Design the housing that hangs at the end of a 1.4 m robot forearm and carries the tool's drive. Weight here costs torque everywhere else. Datum: pivot axis and arm's middle plane.

- Forearm tip: 120 wide, 116 across, on a shaft with a 50 x 90 taper bearing at each side. It swings from 15.5° above to 115.5° below level.
- Levelling rod: 52 mm pin, 333 ahead and 215 up. The rod begins 125 to the near side and pulls with 2.4 kN under load, 150 out.
- Tool reducer: vertical axis 225 ahead, seat facing down 150 below, pilot 130, twelve M6 on 146.
- Motor: 70 further ahead, flange 13 up, spigot 95, four M8 on 115. Its gears run in grease beneath.
- Air and signal lines leave through the far side, and return over it to the tool's axis.
- Round the tool's axis, above the gears: a 40 x 52 x 7 bearing from 21 below, and a 30 x 47 x 7 seal up to 6 below.
- Far side: an M18 limit switch, 86 ahead and 5 up, that watches the forearm's tip; a zeroing bracket, 225 ahead and 90 out, on 8 mm dowels 80 and 120 below with an M8 midway.

Load at the tool: 1,275 N and 1,000 N m of twist. 120 a year.

Low weight and a closed shape with two rooms point to cast aluminium. At 120 a year sand moulds with cores are affordable, so it is A356, aged to T6 for 165 MPa yield.

A deck separates the rooms: motor and cables above, gears in grease below. Most walls are 12 thick. The two ears are 54 deep and stand 6 mm clear of the forearm's tip; the back is open for its swing.

The rod's eye is 50 thick and ends 5 short of the rod. It stands on the near wall alone, because the far wall is cut down to 110 up so that the lines can pass over it. A rim, 22 wide and 41 deep with the wall, carries the eye: 2,400 x 58 / (22 x 41² / 6) = 23 MPa.

Threads are long, since aluminium is soft: 23 mm for the motor's M8, 18 for the reducer's M6. Ports in the far wall take the air and signal lines.

CAD program (FreeCAD, mm):

```python
"""Wrist housing, drawn on its side: ahead is -X, up is +Y, and the near side is +Z."""

import math
import FreeCAD as App
import Part
from FreeCAD import Vector


def polar(r, angle, centre=(0, 0)):
    return (centre[0] + r * math.cos(math.radians(angle)), centre[1] + r * math.sin(math.radians(angle)))


def ring(circle, count, first=0, centre=(0, 0)):
    return [polar(circle / 2, first + 360 * k / count, centre) for k in range(count)]


def grid(dx, dy, centre=(0, 0)):
    return [(centre[0] + i * dx / 2, centre[1] + j * dy / 2) for i, j in ((-1, -1), (1, -1), (1, 1), (-1, 1))]


FRONT_CRANK = (-333, 215)
FLANGE_AXIS = -225
FOREARM_RANGE, OVERRUN = (164.5, 295.5), 1  # the forearm from 15.5 above to 115.5 below level; how far past its range an axis meets its buffer
FOREARM_STOP = FOREARM_RANGE[0] - OVERRUN
FOREARM_TRIP = FOREARM_STOP + 13  # above this the limit switch allows 20 degrees a second only; from full speed the brake needs 11 degrees
DRAFT, LEAD = 1.5, 1  # of sand castings; lead-in chamfer of seats
FIT = 0.03
PITCH = {4: 0.7, 6: 1, 8: 1.25}
CLEAR = {6: 6.6}
COVER_TAP = 13
G18 = 9.73
LARGE = dict(od=90, cap=132, circle=110, ear=54)
CAP_TAP = 17
EYE_T = 50
PIN_SEAT = 52
PIN_CIRCLE = 68
SMALL_MOTOR = dict(spigot=95, spigot_t=3, circle=115)
FACE_GROOVE = (3.4, 2)
WRIST_RV = dict(pilot=130, pilot_l=15, circle=146, count=12)
WRIST_GEARS = dict(module=2, pinion=20, wheel=50)
WRIST_GEARS["centres"] = WRIST_GEARS["module"] * (WRIST_GEARS["pinion"] + WRIST_GEARS["wheel"]) / 2
FLOAT = (0.02, 0.5)  # play round and over the outer ring of a centre gear's bearing
WRIST_HALF, WRIST_WALL, WRIST_FRONT, WRIST_UNDER = 113, 12, -358, -60
WRIST_SIDE = [(0, 0, 60), (-228, 160, 42), (WRIST_FRONT + 36, 190, 36), (WRIST_FRONT + 14, WRIST_UNDER + 14, 14), (-180, WRIST_UNDER - 12, -12), (-152, -112, 14)]
WRIST_EAR, WRIST_NOTCH = 66, 110
WRIST_RIBS, WRIST_RIB_LEVEL, WRIST_RIB_R = [(26, 43), (-215, 189), (-322, 215), (-348, 190), (-348, -30)], 72, 14  # a rim inside the near wall carries the rod's eye
WRIST_RING_R, WRIST_SEAT, WRIST_WHEEL_Y, WRIST_MOTOR_Y = 85, -150, -42, 13
WRIST_BOSSES, WRIST_CLIP, CLIP_LEVEL = ring(66, 2, 0, (FLANGE_AXIS, -15)), (-95, -38), 72
RING_BOSS, RING_HOLES = (-250, -82), dict(y=-124, angles=(-90, -113), depth=6)
ZERO_BRACKET = dict(wide=24, level=-90, dowels=(-80, -120), screw=-100, dowel_seat=11)  # behind the wrist's ring; it carries the mate of the flange's zero hole
UNION = dict(peg=(45, 0))  # air union and slip ring on the wrist's tube
TOOL_SOCKET, TOOL_AIR, LIMIT_SWITCH = (-150, 60), (-200, 60), polar(86, FOREARM_TRIP)  # in the far wall
WRIST_NIPPLES = [(4, -42), (4, 42)]
WRIST_BEARING, WRIST_BEARING_Y, WRIST_SEAL, WRIST_SEAL_TOP = (40, 52, 7), -21, (30, 47, 7), -6  # 61808
WRIST_TUBE = dict(od=30)
XY = App.Placement()


def outline(wheels):
    """The face inside a taut belt round circles (x, y, r), anticlockwise; a negative r is a hollow."""
    pairs = list(zip(wheels, wheels[1:] + wheels[:1]))
    normals = [math.degrees(math.atan2(b[1] - a[1], b[0] - a[0]) - math.acos((a[2] - b[2]) / math.dist(a[:2], b[:2]))) for a, b in pairs]
    edges = []
    for (a, b), here, after in zip(pairs, normals, normals[1:] + normals[:1]):
        edges.append(Part.makeLine(Vector(*polar(a[2], here, a), 0), Vector(*polar(b[2], here, b), 0)))
        turn = (after - here) % 360 if b[2] > 0 else -((here - after) % 360)
        edges.append(Part.Arc(*(Vector(*polar(b[2], here + turn * k, b), 0) for k in (0, 0.5, 1))).toShape())
    return Part.Face(Part.Wire(edges))


def disc(r, centre=(0, 0)):
    return Part.Face(Part.Wire([Part.Circle(Vector(*centre, 0), Vector(0, 0, 1), r).toShape()]))


def pad(length, width, r, centre=(0, 0)):
    return outline([(*p, r) for p in grid(length - 2 * r, width - 2 * r, centre)])


def rise(face, start, end, edge=0):
    """A drafted extrusion of a round-cornered face from one level to another, its far edge rounded."""
    high, way, lean = abs(end - start), math.copysign(1, end - start), math.radians(DRAFT)
    centre = ((high - edge) * math.tan(lean) + edge / math.cos(lean), high - edge)
    flank = [(0, 0), *(polar(edge, a, centre) for a in (180 - DRAFT, 135, 90))]  # inset and height
    walls, rim = [], []
    for run in face.Edges:
        foot, heading = run.valueAt(run.FirstParameter), run.tangentAt(run.FirstParameter)
        inward = Vector(0, 0, 1).cross(heading)
        p = [foot + inward * inset + Vector(0, 0, way * z) for inset, z in flank]
        for line in [Part.makeLine(p[0], p[1])] + ([Part.Arc(*p[1:]).toShape()] if edge else []):
            if isinstance(run.Curve, Part.Circle):
                hub = run.Curve.Center
                walls.append(line.revolve(hub, (foot - hub).cross(heading), math.degrees(run.LastParameter - run.FirstParameter)))
            else:
                walls.append(line.extrude(run.valueAt(run.LastParameter) - foot))
        rim.append(max(walls[-1].Edges, key=lambda e: way * e.CenterOfMass.z))
    solid = Part.Solid(Part.Shell([face, *walls, Part.Face(Part.Wire(rim))]))
    return solid.translated(Vector(0, 0, start))


def slab(face, low, parting, high, edge=0):
    """The face drawn both ways from a parting."""
    return rise(face, parting, high, edge).fuse(rise(face, parting, low, edge))


def prism(face, start, end, on=XY):
    solid = face.translated(Vector(0, 0, start)).extrude(Vector(0, 0, end - start))
    return solid.transformed(on.toMatrix())


def spun(profile):
    """A solid of revolution about Z through the corners (r, z)."""
    corners = [Vector(r, 0, z) for r, z in profile]
    return Part.Face(Part.makePolygon(corners + corners[:1])).revolve(Vector(0, 0, 0), Vector(0, 0, 1), 360)


def top(z, points=((0, 0),), on=XY):
    """Places on a face that looks along Z."""
    return [on * App.Placement(Vector(x, y, z), App.Rotation()) for x, y in points]


def under(z, points=((0, 0),), on=XY):
    """Places on a face that looks against Z."""
    return [on * App.Placement(Vector(x, y, z), App.Rotation(Vector(1, 0, 0), 180)) for x, y in points]


def bore(places, *steps, lead=0):
    """Stepped holes, each step (diameter, depth from the face), with a lead-in."""
    profile, last = [(0, 0), (steps[0][0] / 2 + lead, 0)], lead
    for d, depth in steps:
        profile += [(d / 2, -last), (d / 2, -depth)]
        last = depth
    tool = spun(list(dict.fromkeys(profile + [(0, -last)])))
    return [tool.transformed(place.toMatrix()) for place in places]


def tapped(places, d, depth):
    """Blind metric threads, drilled two pitches deeper."""
    return bore(places, (d, depth), (d - PITCH[d], depth + 2 * PITCH[d]))


def cap_holes(pivot, centre=(0, 0)):
    return ring(pivot["circle"], 4, 45, centre)


def pin_holes(centre):
    return ring(PIN_CIRCLE, 3, 90, centre)


def motor_holes(motor, centre=(0, 0)):
    return ring(motor["circle"], 4, 45, centre)


def case_holes(rv, centre=(0, 0)):
    return ring(rv["circle"], rv["count"], 0, centre)


def facing(at, level, angle, on=XY):
    """A place on a side face, which looks out at this angle."""
    turn = App.Rotation(Vector(0, 0, 1), angle) * App.Rotation(Vector(0, 1, 0), 90)
    return on * App.Placement(Vector(*at, level), turn)


def floating_seat(bearing, depth):
    return (bearing[1] + FLOAT[0], depth + bearing[2] + FLOAT[1])


WRIST_SEATS = (floating_seat(WRIST_BEARING, 0), (WRIST_SEAL[1], WRIST_SEAL_TOP - WRIST_BEARING_Y), (WRIST_TUBE["od"] + 2, -WRIST_BEARING_Y))
WRIST_MOTOR_SEAT = (SMALL_MOTOR["spigot"], SMALL_MOTOR["spigot_t"] + FACE_GROOVE[1])  # an O-ring lies under the spigot
ACROSS = App.Placement(Vector(0, 0, 0), App.Rotation(Vector(0, 1, 0), 90))  # a section across a link
WRIST_FACE = WRIST_EAR + LARGE["ear"]
DECK = App.Placement(Vector(FLANGE_AXIS, 0, 0), App.Rotation(Vector(1, 0, 0), -90))  # looks up the flange's axis
WRIST_MOTOR_AT = (-WRIST_GEARS["centres"], 0)
WRIST_DECK = -3
ZERO_DOWELS, ZERO_SCREW = [(FLANGE_AXIS, y) for y in ZERO_BRACKET["dowels"]], [(FLANGE_AXIS, ZERO_BRACKET["screw"])]
ZERO_PAD = (ZERO_BRACKET["wide"] + 2, ZERO_BRACKET["dowels"][0] - ZERO_BRACKET["dowels"][1] + ZERO_BRACKET["wide"])
RING_TAPS = [facing(polar(WRIST_RING_R, angle), RING_HOLES["y"], angle, DECK) for angle in RING_HOLES["angles"]]
FAR_WALL_PORTS = [(TOOL_SOCKET, 20), (TOOL_AIR, G18), (LIMIT_SWITCH, 18)]  # place and thread


def wrist_body():
    hub_r = LARGE["cap"] / 2 + 2
    body = slab(outline(WRIST_SIDE), -WRIST_HALF, 0, WRIST_HALF, 9)
    body = body.fuse(slab(disc(hub_r), -WRIST_FACE, 0, WRIST_FACE))
    # the inside corners between the hub's drafted flank and the body
    corners = []
    for e in body.Edges:
        p = e.valueAt((e.FirstParameter + e.LastParameter) / 2)
        r = hub_r - abs(p.z) * math.tan(math.radians(DRAFT))
        if 1 < abs(p.z) < WRIST_FACE - 1 and p.x < 20 and abs(math.hypot(p.x, p.y) - r) < 0.01:
            corners.append(e)
    body = body.makeFillet(5, corners)
    body = body.fuse(rise(disc(50, FRONT_CRANK), 0, WRIST_FACE))
    body = body.fuse([rise(disc(11, centre), WRIST_HALF - 1, WRIST_HALF + 6, 2) for centre in WRIST_BOSSES])
    body = body.fuse(prism(disc(WRIST_RING_R), WRIST_SEAT, WRIST_UNDER + 10, DECK))
    body = body.fuse(rise(disc(10, RING_BOSS), WRIST_RING_R - 15, WRIST_RING_R + 3, 3))  # a blank boss
    return body.fuse(rise(pad(*ZERO_PAD, 6, ZERO_SCREW[0]), 15 - WRIST_RING_R, ZERO_BRACKET["level"]))


def wrist_room():
    """The room for the motor and the forearm's tip."""
    inner, front = WRIST_HALF - WRIST_WALL, WRIST_FRONT + 11
    room = prism(outline([(front + 3, -41, 3), (-150, -52, -8), (-138, -104, 6), (-112, -110, -5), (-102, -140, 4), (90, -130, 4), (90, 290, 4), (front + 3, 290, 3)]), -inner, inner)
    sweep = prism(pad(400, 400, 48, (200 - WRIST_RIB_LEVEL, WRIST_NOTCH + 200)), WRIST_FRONT - 70, 0, ACROSS)  # the front wall runs up into the rim
    notch = prism(pad(240, 200, 12, (-300, WRIST_NOTCH + 100)), -WRIST_HALF - 1, inner).common(sweep)
    keep = [prism(disc(LARGE["cap"] / 2 + 4), side * WRIST_EAR, side * (inner + 1)) for side in (-1, 1)]
    keep += [prism(outline([(*a, WRIST_RIB_R), (*b, WRIST_RIB_R)]), WRIST_RIB_LEVEL, inner + 1) for a, b in zip(WRIST_RIBS, WRIST_RIBS[1:])]
    keep += [prism(disc(11, WRIST_CLIP), CLIP_LEVEL, inner + 1), prism(disc(52, FRONT_CRANK), WRIST_FACE - EYE_T, inner + 1), prism(outline([(0, 0, 68), (*WRIST_MOTOR_AT, 54)]), WRIST_UNDER, WRIST_DECK, DECK),
             prism(pad(104, 104, 10, WRIST_MOTOR_AT), -20, WRIST_MOTOR_Y, DECK)]
    return room.fuse(notch).cut(keep)


def wrist_gear_room():
    """The grease room of the gears."""
    gears = spun([(0, WRIST_SEAT - 1), (61, WRIST_SEAT - 1), (61, -100), (56, -92), (56, WRIST_BEARING_Y), (0, WRIST_BEARING_Y)]).transformed(DECK.toMatrix())
    return gears.fuse(prism(disc(34, WRIST_MOTOR_AT), WRIST_WHEEL_Y - 12, WRIST_MOTOR_Y + 10, DECK))


wrist = wrist_body()
wrist = wrist.cut(wrist_room())
wrist = wrist.cut(wrist_gear_room())
wrist = wrist.cut(bore(top(WRIST_FACE) + under(-WRIST_FACE), (LARGE["od"] - FIT, LARGE["ear"]), lead=LEAD))
wrist = wrist.cut(bore(under(WRIST_FACE - EYE_T, [FRONT_CRANK]), (PIN_SEAT, EYE_T), lead=LEAD))
wrist = wrist.cut(tapped(top(WRIST_FACE, cap_holes(LARGE)) + under(-WRIST_FACE, cap_holes(LARGE)) + under(WRIST_FACE - EYE_T, pin_holes(FRONT_CRANK)), 6, CAP_TAP))
wrist = wrist.cut(bore(under(WRIST_SEAT, on=DECK), (WRIST_RV["pilot"], WRIST_RV["pilot_l"] + 2), lead=LEAD))
wrist = wrist.cut(tapped(under(WRIST_SEAT, case_holes(WRIST_RV), DECK), 6, 18))
wrist = wrist.cut(bore(under(WRIST_BEARING_Y, on=DECK), *WRIST_SEATS, lead=LEAD / 2))
wrist = wrist.cut(bore(top(WRIST_MOTOR_Y, [WRIST_MOTOR_AT], DECK), WRIST_MOTOR_SEAT))
wrist = wrist.cut(tapped(top(WRIST_MOTOR_Y, motor_holes(SMALL_MOTOR, WRIST_MOTOR_AT), DECK), 8, 23))
wrist = wrist.cut(tapped(top(WRIST_HALF + 6, WRIST_BOSSES), 6, COVER_TAP))  # for the user's fittings
wrist = wrist.cut(tapped(RING_TAPS, 4, RING_HOLES["depth"]))
wrist = wrist.cut(bore(top(WRIST_HALF, [WRIST_CLIP]), (CLEAR[6], WRIST_HALF - CLIP_LEVEL)))
for at, thread in FAR_WALL_PORTS:
    wrist = wrist.cut(bore(under(-WRIST_HALF, [at]), (thread, WRIST_WALL)))
wrist = wrist.cut(bore(under(ZERO_BRACKET["level"], ZERO_DOWELS), (8 - FIT, ZERO_BRACKET["dowel_seat"] + 1), (7.8, ZERO_BRACKET["dowel_seat"] + 3)))
wrist = wrist.cut(tapped(under(ZERO_BRACKET["level"], ZERO_SCREW), 8, 18))
wrist = wrist.cut(tapped(top(WRIST_DECK, [UNION["peg"]], DECK), 6, COVER_TAP))
wrist = wrist.cut(bore(top(WRIST_DECK, WRIST_NIPPLES, DECK), (6, 19)))

result = wrist.removeSplitter()
Part.show(result)
```
